The front of a pallet fork needs an upright wall that closes it and guides it into pallet openings. Datum: the end of the fork's body, its top and its centre line. The body ends as a channel of 6 mm plate, 180 mm wide and 55 mm deep, open below. A 6 mm tip plate slopes down from its top at 7°. Seen from above, the plate's straight flanks narrow to a round nose of 54 mm radius, which ends 140 mm ahead. The wall stands under this plate's edge. A sensor with an M8 x 1 thread looks level forward through the nose, on the centre line, 33 mm below the fork's top, and is locked by a nut inside. A badly placed pallet may be pushed with up to 2.4 kN. Nothing may hang below the fork's body. 400 a year.

One strip can follow both flanks and the nose without a joint where pallets rub. It is laser-cut from 6 mm S235, the thickness of the fork's flanges, and rolled to the 54 mm radius.

The upper edge follows the tip plate's 7° slope, so it can be welded along its whole length; the plate then braces the curve when the nose pushes a pallet. The lower edge rises from 55 to 43 mm below the fork's top, which keeps the nose above the underside of the fork's body. At the front, 20 mm of height is left, with the M8 x 1 thread in its middle and 6 mm of steel above and below it.

The strip's ends are cut square and meet the straight flanges at an angle. That leaves an open V on each side for a butt weld, which can be ground flush.

The model, in CadQuery:

```python
"""Fork nose. Stands upright under the sloping tip; its ends meet the fork's flanges in a V for the butt weld."""

import math
import cadquery as cq

FORK_WIDTH = 180
FORK_DEPTH = 55
FORK_T = 6
TIP_LENGTH = 140
TIP_SLOPE = 7
NOSE_R = 54
NOSE_DEPTH = 43

TIP_SENSOR_Z = 10 - NOSE_DEPTH

# A fork's tip from above: two flanks that run into a round nose.
centre = TIP_LENGTH - NOSE_R
reach = math.hypot(centre, FORK_WIDTH / 2)
angle = math.pi - math.atan2(FORK_WIDTH / 2, centre) - math.acos(NOSE_R / reach)
touch = (centre + NOSE_R * math.cos(angle), NOSE_R * math.sin(angle))
tip = (
    cq.Workplane("XY")
    .workplane(offset=-FORK_DEPTH)
    .moveTo(0, -FORK_WIDTH / 2)
    .lineTo(touch[0], -touch[1])
    .threePointArc((TIP_LENGTH, 0), touch)
    .lineTo(0, FORK_WIDTH / 2)
    .close()
    .extrude(FORK_DEPTH)
)

start, slope = FORK_T * math.cos(angle), math.radians(TIP_SLOPE)
top = lambda x: (x, -FORK_T * math.cos(slope) - x * math.tan(slope))
foot = lambda x: (x, -FORK_DEPTH + x * (FORK_DEPTH - NOSE_DEPTH) / TIP_LENGTH)
view = (
    cq.Workplane("XZ")
    .polyline([top(start), foot(start), foot(TIP_LENGTH + 5), top(TIP_LENGTH + 5)])
    .close()
    .extrude(FORK_WIDTH, both=True)
)

# Sheet that stands on the outline, trimmed to a view from the side; its cut edges are square to the sheet.
nose = (
    view.cut(tip)
    .faces(
        cq.selectors.BoxSelector(
            (0, -FORK_WIDTH / 2, -FORK_DEPTH), (TIP_LENGTH + 1, FORK_WIDTH / 2, 0), boundingbox=True
        )
    )
    .each(lambda face: face.thicken(FORK_T), combine=False)
    .combine()
)

# M8 x 1 for the tip sensor, which looks level
sensor_hole = cq.Workplane("YZ", origin=(TIP_LENGTH, 0, TIP_SENSOR_Z)).circle(8 / 2).extrude(-2 * FORK_T)

result = nose.cut(sensor_hole)
```
